Engine cover for a drone's nose, 150 a year; cost matters.

Datum: x left, y aft from the spinner's tip, z up from the propeller's axis.
- From y 78, behind an 80 mm spinner, to the firewall at y 270, where the body is 242 mm wide and reaches from z −89 to 64.
- It comes off forward, with the engine in place.
- The air-cooled cylinder points left, 28° downward, at y 145. Its fins measure 54 × 56 mm and reach 92 mm out. A 36 mm silencer stands behind it at y 218.
- The air filter, 32 mm across, stands up through the top at x 48, y 174.
- Beside it the throttle's two levers and their rod move, also through the top: x 64 to 76, y 156 to 247, up to z 54.
- Six M3 screws at y 261, into a ring 2.1 mm under the surface, at x/z: ±112/27, −8/63, −104/−48, ±27/−89.
- A 6 mm temperature probe sits on top at x −71, y 150.
- Cooling air must get in and out.
- Heat, petrol mist, vibration.

Heat and petrol mist call for PA6-GF30, a glass-filled nylon that withstands both. At 150 a year I estimate that a moulded cowl, tool included, costs less than half of a sintered one.

The shape suits a mould: a shell with an even 2 mm wall that widens from nose to firewall, and so releases along its axis.

The windows for cylinder and filter run out at the rear edge. So the cowl slides forward past both, and the mould needs no slide for them. They widen rearwards by 1° a side. The cylinder's window is 80 mm wide at its front and also clears the silencer.

Cooling air has further ways through a crescent up to 24 mm wide under the chin, a 31 × 10 mm slit in the nose and two curved gills in the right cheek. One slide forms the openings below; blades in the cavity form the gills.

The holes for screws and probe point in many directions, so they are drilled afterwards in a jig.

The part in build123d (millimetres):

```python
"""Cowl. Slides on from ahead."""

import math
from bisect import bisect
from functools import cache
from build123d import *

BOND = 0.1  # glue line
SEAM = 0.4  # gap round hatches and covers
POD = [
    (70, 36, -39, 42, 0, 2, 2),
    (78, 45, -45, 45, 0, 2, 2),
    (100, 70, -59, 49, 5, 2.3, 2),
    (140, 97, -76, 53, 11, 2.9, 2.1),
    (200, 110, -86, 59, 17, 3.6, 2.2),
    (270, 121, -89, 64, 26, 4.4, 2.3),
    (400, 133, -90, 76, 37, 5.5, 2.3),
    (520, 137, -88, 86, 42, 6, 2.3),
    (680, 138, -87, 94, 45, 6, 2.3),
    (890, 135, -86, 86, 44, 6, 2.3),
    (1050, 112, -88, 62, 28, 6, 2.3),
    (1250, 76, -94, 18, 13, 5, 2.3),
    (1460, 47, -102, -52, 4, 4, 2.4),
    (1540, 39, -103, -58, 3, 3, 2.4),
    (1600, 30, -103, -73, 2, 2.5, 2.2),
    (1660, 14, -101, -93, 1, 2, 2),
]
DECK_LEAN = 3  # draft of the deck's sides
NOSE_Y, FIREWALL_Y, POD_END = 78, 270, 1460
SPAR_Y = 715
WING_Z = 17.5
INCIDENCE = 3.5
CYLINDER_Y = 145
CYLINDER_DROOP = 28
COWL_WALL = 2
RING_SCREW_Y = 261
DRAFT = 1
CHIN_XS, CHIN_Y, CHIN_DEPTH, CHIN_BOW = (-106, 62), 201, 22, 22  # the crescent under the chin: its ends, its front edge, its width, how far its ends sweep back
NOSE_SLIT = (-25, 5), 105, 9  # from and to in x, y, width
GILLS = [(55, (195, 222), 4.5), (78, (177, 207), 7)]  # in the right cheek, seen from ahead: radius, from and to in degrees, width
PROBE = (-71, 150)  # x, y of the air temperature probe


def rod(start, end, d):
    way = Vector(end) - Vector(start)
    return Solid.make_cylinder(d / 2, way.length, Plane(start, z_dir=way))


def peg(place, d, z0, z1):
    """A cylinder on the z axis of a place."""
    return place * rod((0, 0, z0), (0, 0, z1), d)


def both(size):
    return -size, size


def cut(*tools):
    for tool in tools:
        add(tool, mode=Mode.SUBTRACT)


def facing(origin, z_dir, x_dir=None):
    return (Plane(origin, x_dir=x_dir, z_dir=z_dir) if x_dir else Plane(origin, z_dir=z_dir)).location


def spot(place, x=0, y=0, z=0):
    return (place * Pos(x, y, z)).position


def way(place, x=0, y=0, z=0):
    return spot(place, x, y, z) - place.position


def polar(r, degrees):
    return r * math.cos(math.radians(degrees)), r * math.sin(math.radians(degrees))


def smooth(points):
    return Edge.make_spline([Vector(p) for p in points], parameters=list(range(len(points))))


def closed(*curves):
    """A wire through smooth runs of points, with straight lines between them."""
    edges = []
    for curve, following in zip(curves, curves[1:] + curves[:1]):
        edges += [smooth(curve)] if len(curve) > 1 else []
        if math.dist(curve[-1], following[0]) > 1e-6:
            edges.append(Edge.make_line(curve[-1], following[0]))
    return Wire(edges)


WING = Pos(0, SPAR_Y, WING_Z) * Rot(-INCIDENCE, 0, 0)
PARTING = [(0, 0), (NOSE_Y + 40, 0), (FIREWALL_Y, 5), *((p.Y, p.Z) for p in (spot(WING, y=-100), spot(WING, y=200))), (POD_END, -78), (1700, -101)]


def parting(y, blend=20):
    """Height of the seam between hull and deck; along the wing it lies in the chord plane."""
    slopes = [(b[1] - a[1]) / (b[0] - a[0]) for a, b in zip(PARTING, PARTING[1:])]
    ramp = lambda run: max(run, 0) if abs(run) > blend else (run + blend) ** 2 / (4 * blend)
    return sum((after - before) * ramp(y - knee[0]) for before, after, knee in zip(slopes, slopes[1:], PARTING[1:]))


@cache
def pod_row(y):
    """The pod's sizes at y, on curves that pass through the rows and never overshoot them."""
    k = min(max(bisect([row[0] for row in POD], y) - 1, 0), len(POD) - 2)
    rate = lambda i, c: (POD[i + 1][c] - POD[i][c]) / (POD[i + 1][0] - POD[i][0])

    def slope(i, c):
        p, q = rate(max(i - 1, 0), c), rate(min(i, len(POD) - 2), c)
        return 2 * p * q / (p + q) if p * q > 0 else 0

    h = POD[k + 1][0] - POD[k][0]
    t = (y - POD[k][0]) / h
    return [(1 + 2 * t) * (1 - t) ** 2 * POD[k][c] + t * (1 - t) ** 2 * h * slope(k, c) + t * t * (3 - 2 * t) * POD[k + 1][c] + t * t * (t - 1) * h * slope(k + 1, c) for c in range(1, 7)]


def pod_point(y, side, angle, inset=0, thick=0):
    """x and z on the left of the deck (side 1) or hull (-1), inset under the skin; angle is 0 at the seam and 90 on the centre line. thick: of a square-cut plate that must fit there."""

    def skin(y, angle):
        half, keel, crown, lean, below, above = pod_row(y)
        top, lean, power = (crown, DECK_LEAN, above) if side > 0 else (keel, lean, below)
        u, r = polar(1, angle)
        swell = (abs(u) ** power + abs(r) ** power) ** (-1 / power)
        return complex((half - lean * r * swell) * u * swell, parting(y) + (top - parting(y)) * r * swell)

    here, along = skin(y, angle), skin(y, angle + 0.01) - skin(y, max(angle - 0.01, 0))
    outward = along / abs(along) * -1j * side
    taper = ((skin(y + 2, angle) - skin(y - 2, angle)) / 4 / outward).real
    point = here - outward * (inset * math.hypot(1, taper) + abs(taper) * thick / 2)
    if angle == 0:
        point += along * (here.imag - point.imag) / along.imag
    return point.real, point.imag


def pod_curve(y, side, inset=0, thick=0, gap=0, steps=16):
    """Points across the deck or hull, from the left seam to the right one."""
    rim = min(pod_point(y, s, 0, inset, thick)[0] for s in both(1)), parting(y) + side * gap
    left = [rim, *(pod_point(y, side, 90 * k / steps, inset, thick) for k in range(1, steps + 1))]
    return [(x, y, z) for x, z in left] + [(-x, y, z) for x, z in left[-2::-1]]


def pod_where(y, side, inset=0, x=None, z=None):
    """The point of the skin that has that x, or that z."""
    low, high = 0, 90
    for _ in range(30):
        at = pod_point(y, side, (low + high) / 2, inset)
        low, high = ((low + high) / 2, high) if (at[0] > abs(x) if z is None else side * at[1] < side * z) else (low, (low + high) / 2)
    return Vector(math.copysign(at[0], x or 1), y, at[1])


def pod_place(y, side, angle, hand=1):
    """A place on the skin whose z points straight out of it; hand is 1 on the left and -1 on the right."""
    at = lambda y, angle: Vector(hand * pod_point(y, side, angle)[0], y, pod_point(y, side, angle)[1])
    outward = (at(y + 1, angle) - at(y - 1, angle)).cross(at(y, angle + 0.5) - at(y, angle - 0.5))
    return facing(at(y, angle), outward * side * hand)


def stations(y0, y1):
    count = max(4, math.ceil((y1 - y0) / (10 if y0 < NOSE_Y + 20 else 24)))
    return [y0 + (y1 - y0) * k / count for k in range(count + 1)]


@cache
def pod_body(y0, y1, inset=0):
    return Solid.make_loft([closed(pod_curve(y, 1, inset), pod_curve(y, -1, inset)[::-1]) for y in stations(y0, y1)])


AFT = (0, 1, 0)
UP = (0, 0, 1)
CLEAR = {2.2: 2.5, 2.9: 3.2, 3: 3.4, 4: 4.5, 5: 5.5, 6: 6.6}
CYLINDER = facing((0, CYLINDER_Y, 0), way(Rot(0, CYLINDER_DROOP, 0), x=1), AFT)
RING_SCREWS = [pod_place(RING_SCREW_Y, *at) * Pos(0, 0, BOND / 2) for at in ((1, 22, 1), (1, 86, -1), (1, 22, -1), (-1, 30, -1), (-1, 74, -1), (-1, 74, 1))]
PROBE_ROOT = Pos(pod_where(PROBE[1], 1, x=PROBE[0]))


def cowl_windows():
    """For the cylinder and the throttle; both widen toward the rear, where they are open."""
    windows = []
    for place, front, sides, radius in ((CYLINDER * Pos(0, 0, 45), -36, (-33, 47), 18), (facing((0, 0, 22), UP, AFT), 152, (-80, -29), 16)):
        run, spread = polar(200, DRAFT)
        with BuildSketch() as window:
            Polygon((front, sides[0]), (front + run, sides[0] - spread), (front + run, sides[1] + spread), (front, sides[1]), align=None)
            fillet(window.vertices().group_by(Axis.X)[0], radius)
        windows.append(place * Solid.extrude(window.face(), (0, 0, 120)))
    return windows


def cowl_slits():
    """The cooling air's ways below: a crescent and a slit. Their sizes hold at z -28; from there they widen downward by the draft."""
    middle, (xs, y, width) = sum(CHIN_XS) / 2, NOSE_SLIT
    with BuildPart() as slits:
        with BuildSketch(Plane.XY.offset(-28)):
            with BuildLine():
                for edge, end in ((CHIN_Y, CHIN_BOW), (CHIN_Y + CHIN_DEPTH, CHIN_BOW + 4)):
                    ThreePointArc((CHIN_XS[0], CHIN_Y + end), (middle, edge), (CHIN_XS[1], CHIN_Y + end))
                for x in CHIN_XS:
                    Line((x, CHIN_Y + CHIN_BOW), (x, CHIN_Y + CHIN_BOW + 4))
            make_face()
            with Locations((sum(xs) / 2, y)):
                SlotOverall(xs[1] - xs[0], width)
        extrude(amount=-112, taper=-DRAFT)
    return slits.part.solids()


def cowl_gills():
    with BuildPart() as gills:
        with BuildSketch(Plane.XZ.offset(-NOSE_Y)):
            for radius, (first, last), width in GILLS:
                SlotArc(Edge.make_circle(radius, start_angle=first, end_angle=last), width)
        extrude(amount=-60, taper=DRAFT)
    return gills.part.solids()


def cowl_room(inset=0):
    """The cowl's outside, or what lies within its wall."""
    return pod_body(NOSE_Y - 1, FIREWALL_Y + 1, inset) if inset else pod_body(NOSE_Y, FIREWALL_Y - SEAM)


with BuildPart() as cowl:
    add(cowl_room())
    cut(cowl_room(COWL_WALL), *cowl_windows(), *cowl_slits(), *cowl_gills())
    cut(peg(PROBE_ROOT, 6 + BOND, -9, 5), *(peg(screw, CLEAR[3], -4, 1) for screw in RING_SCREWS))

result = cowl.part
```
